This is the inner half of the band round the back of a brace's calf cuff. Datum: leg's middle plane, level with the calf upright; x forward, y toward the other leg, z up, mm. Positions are for the shallowest, middle-width setting.
- A side block guides a strip 30 x 3, outer face at y=72.25, from x=-15 to 50. Its 4 mm latch pin is at x=37. The band moves back 20 in steps of 10, and must stop against the block's rear face at the shallowest.
- An M3 stop screw at x=28, z=13.5 must end the travel 0.5 past each end.
- Behind the leg this half's rear face is at x=-65.75, against the other half. A 4 mm latch pin at y=12.5 sets width, ±15 in steps of 7.5.
- A guide stud with an M3 screw stands on this half at y=-22.
- The cuff's shell is inside, its back at x=-59, corner radius 43.
- 256 N on the cuff. 120 a year.

Strip 30 x 3 mm is given, so the band is laser-cut flat from aluminium 6061 and rolled round one corner. If the 256 N spreads over the 142 mm between the sides, the moment is about 4.5 N m, or 118 MPa beside a latch hole. Yield is about 275.

The corner's inner radius is 28 mm, gentle for 3 mm hard sheet, and it stays outside the shell. The end behind the leg stops at y = -27.5, 5.5 mm past the stud's centre.

Latch holes are 4.4 mm: three on the side at x = 37, 47 and 57, and five behind the leg.

The stops are cut into the outline. A tab on the upper edge, 4 mm high, meets the block's rear face 0.5 mm past the shallowest hole. A notch 24 mm long and 3.5 mm deep gives the stop screw its 20 mm of travel and 0.5 mm at each end. The nose has 8 mm corners, so it enters the block easily.

The model, in CadQuery:

```python
"""Inner calf band."""

import cadquery as cq

STEP = 10  # pitch of the rows of latch holes for height and depth
PLAY = 0.25  # each side of a sliding bar or band
OVERRUN = 0.5  # a slide meets its stop so far past its last hole
BAND_H, BAND_T, BAND_R = 30, 3, 28
BAND_NOSE, BAND_NOSE_R = 65, 8
BAND_WAY = BAND_T + 2 * PLAY
BAND_HOLE, BAND_END_R = 4.4, 3
DEPTH_HOLES = 3
DEPTH_OUT = (DEPTH_HOLES - 1) * STEP
DEPTH_STOP, NOTCH_DEEP = 28, 3.5  # a set screw in the block stands in a notch of the band's upper edge
WIDTH_STEP, WIDTH_STEPS = 7.5, 2  # each way from the middle hole, at which the side bars stand unbent
WIDTH_OUT = WIDTH_STEPS * WIDTH_STEP
WIDTH_TONGUE = 8  # at the widest, the inner half reaches at least so far past the plunger
STUD_END = 5.5
STUD_HOLE = 3
TAB_LEN, TAB_H = 4, 4
WINDOW_HOLE = 21
BLOCK_LEN = 30
BLOCK_LATCH = 37
PLATE_T = 2
SIDE, BAND_REAR, KEEPER_Y, STUD_Y = 67, 69, 12.5, -22

band_out = SIDE + PLATE_T + BAND_WAY - PLAY
keeper_x = -BAND_REAR + BAND_T + PLAY  # the rear face of the inner half band
band_end = min(KEEPER_Y - WIDTH_OUT - WIDTH_TONGUE, STUD_Y - STUD_END)
side_y = band_out - BAND_T / 2  # the middle of the band beside the leg
back_x = keeper_x + BAND_T / 2  # the middle of the band behind the leg
bend_x = keeper_x + BAND_T + BAND_R
bend_y = band_out - BAND_T - BAND_R

# From the nose round the corner to the end behind the leg
band = (
    cq.Workplane("XY")
    .moveTo(BAND_NOSE, band_out)
    .lineTo(bend_x, band_out)
    .tangentArcPoint((keeper_x, bend_y), relative=False)
    .lineTo(keeper_x, band_end)
    .lineTo(keeper_x + BAND_T, band_end)
    .lineTo(keeper_x + BAND_T, bend_y)
    .tangentArcPoint((bend_x, band_out - BAND_T), relative=False)
    .lineTo(BAND_NOSE, band_out - BAND_T)
    .close()
    .extrude(BAND_H / 2, both=True)
)
band = band.edges("|Y and >X").fillet(BAND_NOSE_R)
band = band.edges("|X and <Y").fillet(BAND_END_R)

# stops the band at its block
tab = (
    cq.Workplane("XY")
    .box(TAB_LEN, BAND_T, BAND_H / 2 + TAB_H, centered=(True, True, False))
    .edges("|Y and >Z")
    .fillet(1.5)
    .translate((-BLOCK_LEN / 2 - OVERRUN - TAB_LEN / 2, side_y, 0))
)
band = band.union(tab)

notch = (
    cq.Workplane("XY")
    .box(DEPTH_OUT + 2 * OVERRUN + 3, 2 * BAND_T, 2 * NOTCH_DEEP)
    .edges("|Y")
    .fillet(1)
    .translate((DEPTH_STOP + DEPTH_OUT / 2, side_y, BAND_H / 2))
)
band = band.cut(notch)

# The row for the depth latch, and one more hole on the side at x = 21
side_holes = (
    cq.Workplane("XZ", origin=(0, side_y, 0))
    .pushPoints([(BLOCK_LATCH + k * STEP, 0) for k in range(DEPTH_HOLES)] + [(WINDOW_HOLE, 0)])
    .circle(BAND_HOLE / 2)
    .extrude(BAND_T, both=True)
)
band = band.cut(side_holes)

# The row for the width latch
back_holes = (
    cq.Workplane("YZ", origin=(back_x, 0, 0))
    .pushPoints([(KEEPER_Y + k * WIDTH_STEP, 0) for k in range(-WIDTH_STEPS, WIDTH_STEPS + 1)])
    .circle(BAND_HOLE / 2)
    .extrude(BAND_T, both=True)
)
band = band.cut(back_holes)

# The thread for the stud
stud_hole = (
    cq.Workplane("YZ", origin=(back_x, 0, 0))
    .center(STUD_Y, 0)
    .circle(STUD_HOLE / 2)
    .extrude(BAND_T, both=True)
)
band = band.cut(stud_hole)

result = band
```
